Each driven wheel of our robot needs an axle between gearbox and wheel. Zero is the inner face of the inner bearing, outward positive.

- Two ball bearings, 25 x 47 x 12, with 6 mm of spacers between them, fill 0 to 30. The axle must hold them endways.
- A 30 mm lip seal runs from 34 to 41, where the housing ends.
- The wheel's web is 6 thick and lies on a face at 52. It has a 30 mm bore and six M6 x 16 screws on a 46 circle.
- The gearbox's 14 mm shaft reaches from -14 to 28, with a 5 x 5 x 25 key from 0 to 25. Its 20 mm shoulder ends at -14.

Worst loads are 21.6 N m and 1,450 N across the axle at 43, at up to 191 rpm. The floor is dusty. We need two per robot, so 100 a year.

C45 suits a part that carries a key, a seal lip and bearing seats. The axle is turned, the keyway broached, and the seal's land induction-hardened to 55 HRC, because dust under the lip would wear a groove in soft steel. The seats are ground last for the bearings' press fit and the seal.

A shoulder at 30 and a circlip in a groove at 0 hold both bearings. The axle runs on for 2.7 mm behind the groove to support the ring. A 30 mm land carries the seal.

The wheel flange is 60 across and 10 thick. It starts at 42, 1 mm clear of the housing, and its tapped holes take the full 10 mm of screw without letting it stick out toward the seal. A 5 mm long pilot centres the wheel.

At the outer bearing the bending is 1,450 x 19 = 27.5 N m, about 21 MPa in the 25 mm section with its bore and keyway. The key's side sees 3.1 kN on 20 x 2 mm, or 77 MPa. Beyond the gearbox's shaft the bore widens to 20.

The broach needs a through bore, so the axle is open at the wheel, and the keyway leaves a gap of 0.3 mm over the key. Left open, that would lead dust round the seal to the inner bearing. So a bought 20 mm sealing plug, steel with a rubber jacket, is pressed into the bore's outer end after grinding, just past a 1 mm lead-in that spares the rubber. The keyway's corners lie on a 19.3 mm circle, so the 20 mm bore, made to H8, gives the plug an unbroken wall.

CAD program (CadQuery, mm):

```python
"""Axle."""

import cadquery as cq

WHEEL_W = 30
WHEEL_Y = 305
WEB_T = 6
WHEEL_PCD = 46
BEARING_BORE = 25
BEARING_W = 12
BEARING_Y = 262
BEARING_GAP = 6
AXLE_SEAT = BEARING_BORE + 0.01
BEARINGS_L = 2 * BEARING_W + BEARING_GAP
SEAL_BORE = 30
AXLE_FLANGE_D = 60
AXLE_FLANGE_T = 10
AXLE_TAIL = 4
WEB_Y = WHEEL_Y + WHEEL_W / 2 - WEB_T
SHAFT_D = 14
KEYWAY_R = SHAFT_D / 2 + 2.3


def turned(profile):
    """A piece turned about z from its half section (radius, z)."""
    return cq.Workplane("XZ").polyline(profile).close().revolve(360, (0, 0, 0), (0, 1, 0))


SHAFT_SLOT = 1.3
AXLE_FACE, AXLE_END, AXLE_RECESS = WEB_Y - BEARING_Y, WEB_Y - BEARING_Y + 5, (20, 26)


def axle_outside():
    """z = 0 is the inner bearing's inner face."""
    seat, land, flange, back = AXLE_SEAT / 2, SEAL_BORE / 2, AXLE_FLANGE_D / 2, AXLE_FACE - AXLE_FLANGE_T
    return [(seat - 0.5, -AXLE_TAIL), (seat, 0.5 - AXLE_TAIL), (seat, BEARINGS_L), (land - 0.5, BEARINGS_L), (land, BEARINGS_L + 1.5), (land, back),
            (flange, back), (flange, AXLE_FACE), (land - 0.02, AXLE_FACE), (land - 0.02, AXLE_END - 0.5), (land - 0.52, AXLE_END)]


AXLE_CLIP_GROOVE = 23.9  # groove diameter
AXLE_KEY_B = 5  # width

axle = turned([(0, -AXLE_TAIL), *axle_outside(), (0, AXLE_END)])

clip_groove = (
    cq.Workplane("XY")
    .workplane(offset=-SHAFT_SLOT)
    .circle(SEAL_BORE / 2)
    .circle(AXLE_CLIP_GROOVE / 2)
    .extrude(SHAFT_SLOT)
)

shaft, recess, recess_floor = SHAFT_D / 2, AXLE_RECESS[0] / 2, AXLE_END - AXLE_RECESS[1]
bore = turned([
    (0, -AXLE_TAIL),
    (shaft, -AXLE_TAIL),
    (shaft, recess_floor),
    (recess, recess_floor),  # H8, clear of the keyway's corners, for a sealing plug
    (recess, AXLE_END - 1),
    (recess + 0.5, AXLE_END),  # the plug's lead-in
    (0, AXLE_END),
])

# keyway, DIN 6885
keyway = (
    cq.Workplane("XY", origin=(0, 0, -AXLE_TAIL))
    .box(KEYWAY_R, AXLE_KEY_B, AXLE_END + AXLE_TAIL, centered=(False, True, False))
)

wheel_holes = (
    cq.Workplane("XY", origin=(0, 0, AXLE_FACE - AXLE_FLANGE_T))
    .polarArray(WHEEL_PCD / 2, 30, 360, 6)
    .circle(6 / 2)
    .extrude(AXLE_FLANGE_T)
)

result = axle.cut(clip_groove).cut(bore).cut(keyway).cut(wheel_holes)
```
